This insert stays in a vessel's bung and receives a dispensing head. Heights are from the bung's top face. Acid, alkali and peroxide pass through it.

- Bung: thread 59.6 x 2.209, with a mouth 60.6 in diameter and 3.6 deep for an O-ring 56 x 2.5.
- Head: a nose of 27.9 diameter down to -21, with an O-ring, and a body of 44.9 from 7 up to 18, with another. A ring nut M60 x 2 starts at height 6.
- The head's poppet, 18 across, sits at -2 over a 16 mm hole. The insert must lift it by 6 and let liquid pass.
- Three 5 mm pegs at radius 18.5, angles 0, 100 and 230 degrees, reach -13. A head with other angles must be held up at height 2.
- Below: a PFA dip tube, 19.05 outside, its end at -28, or a cup with a 48 mm bore, its rim at -18.
- The vessel must breathe beside the liquid.

100 a year.

PFA resists all the liquids and can be welded to the dip tube. It is turned and threaded from both ends, then milled and drilled.

A nipple in the middle, 15.6 mm outside and 12 inside, enters the head's 16 mm hole and ends at height 4. It lifts the poppet from -2 by the 6 mm asked. An 8 mm slot across its tip lets liquid pass under the poppet. Round it, a 28 mm well takes the nose, and a 45 mm bore above takes the head's body; both are smooth for the O-rings.

The step between them, at height 2, is the lock. Three 6 mm holes accept the right pegs, and any other pattern lands on the step. The holes run on through the base, so they also let the vessel breathe.

A 72 mm flange stops on the bung. Under it the thread is relieved to 56.6 mm, where the O-ring lies. Below, a 19.1 mm socket takes the dip tube, and a 48.08 mm shoulder is a light press fit for the cup.

The part in OpenSCAD (millimetres):

```openscad
// Bung insert.

$fn = 144;

SEAT_BORE = 12;
BUNG_D = 59.6;
BUNG_SEAL = [56.6, 60.6];
BUNG_SEAL_W = 3.6;
HEAD_D = 45;
NOSE_D = 28;
NUT_THREAD = 60;
INSERT_TOP = 18;
INSERT_BASE = -26;
KEY_CODES = [[0, 100, 230], [0, 70, 200]];  // angles of the pegs, one set for each chemical; this insert takes the first
NIPPLE_D = 15.6;
NIPPLE_Z = 4;
WELL_Z = [-22, 2];
POPPET_LIFT = 6;
KEY_R = 18.5;
DIP_SOCKET = 19.1;
CUP_BORE = 48;
KEY_HOLE_D = 6;
BUNG_THREAD_L = 18;
INSERT_FLANGE = 4.5;
DIP_TOP = INSERT_BASE - 2;
NIPPLE_SLOT = 8;
NOSE_BORE = 16;
eps = 0.01;

code = KEY_CODES[0];
floor_z = WELL_Z[0];
step = WELL_Z[1];
cup = CUP_BORE / 2 + 0.04;

function xy(p) = [p[0], p[1]];
function toward(a, b, distance) = a + (b - a) / norm(b - a) * distance;

// A polygon's corners; a third number chamfers that corner.
function outline(points) = let (n = len(points)) [
    for (i = [0 : n - 1])
        let (
            here = xy(points[i]),
            before = xy(points[(i + n - 1) % n]),
            after = xy(points[(i + 1) % n]),
            edge = points[i][2]
        )
        each len(points[i]) > 2
            ? [toward(here, before, edge), toward(here, after, edge)]
            : [here]
];

// Revolves a half section of [radius, place along the axis].
module turned(points) {
    rotate_extrude() polygon(outline(points));
}

// Cuts a groove into an outer diameter.
module groove(inner_d, outer_d, middle, width) {
    translate([0, 0, middle - width / 2])
        rotate_extrude()
            translate([inner_d / 2, 0])
                square([(outer_d - inner_d) / 2 + eps, width]);
}

difference() {
    turned([
        [DIP_SOCKET / 2, INSERT_BASE - 22, 0.5],
        [13, INSERT_BASE - 22, 0.5],
        [13, INSERT_BASE],
        [cup, INSERT_BASE, 0.5],
        [cup, -BUNG_THREAD_L],
        [BUNG_D / 2, -BUNG_THREAD_L, 1.4],
        [BUNG_D / 2, 0],
        [36, 0],
        [36, INSERT_FLANGE],
        [NUT_THREAD / 2, INSERT_FLANGE],
        [NUT_THREAD / 2, INSERT_TOP, 1],
        [HEAD_D / 2, INSERT_TOP, 1],
        [HEAD_D / 2, step],
        [NOSE_D / 2, step, 1],
        [NOSE_D / 2, floor_z],
        [NIPPLE_D / 2, floor_z],
        [NIPPLE_D / 2, NIPPLE_Z],
        [SEAT_BORE / 2, NIPPLE_Z],
        [SEAT_BORE / 2, DIP_TOP],
        [DIP_SOCKET / 2, DIP_TOP]
    ]);

    groove(BUNG_SEAL[0], BUNG_D, -BUNG_SEAL_W / 2, BUNG_SEAL_W);
    groove(NUT_THREAD - 3, NUT_THREAD, INSERT_FLANGE + 1.5, 3);

    translate([-NOSE_BORE / 2, -NIPPLE_SLOT / 2, NIPPLE_Z - POPPET_LIFT])
        cube([NOSE_BORE, NIPPLE_SLOT, POPPET_LIFT + eps]);

    for (angle = code)
        rotate([0, 0, angle])
            translate([KEY_R, 0, INSERT_BASE - eps])
                cylinder(d = KEY_HOLE_D, h = step - INSERT_BASE + 2 * eps);
}
```
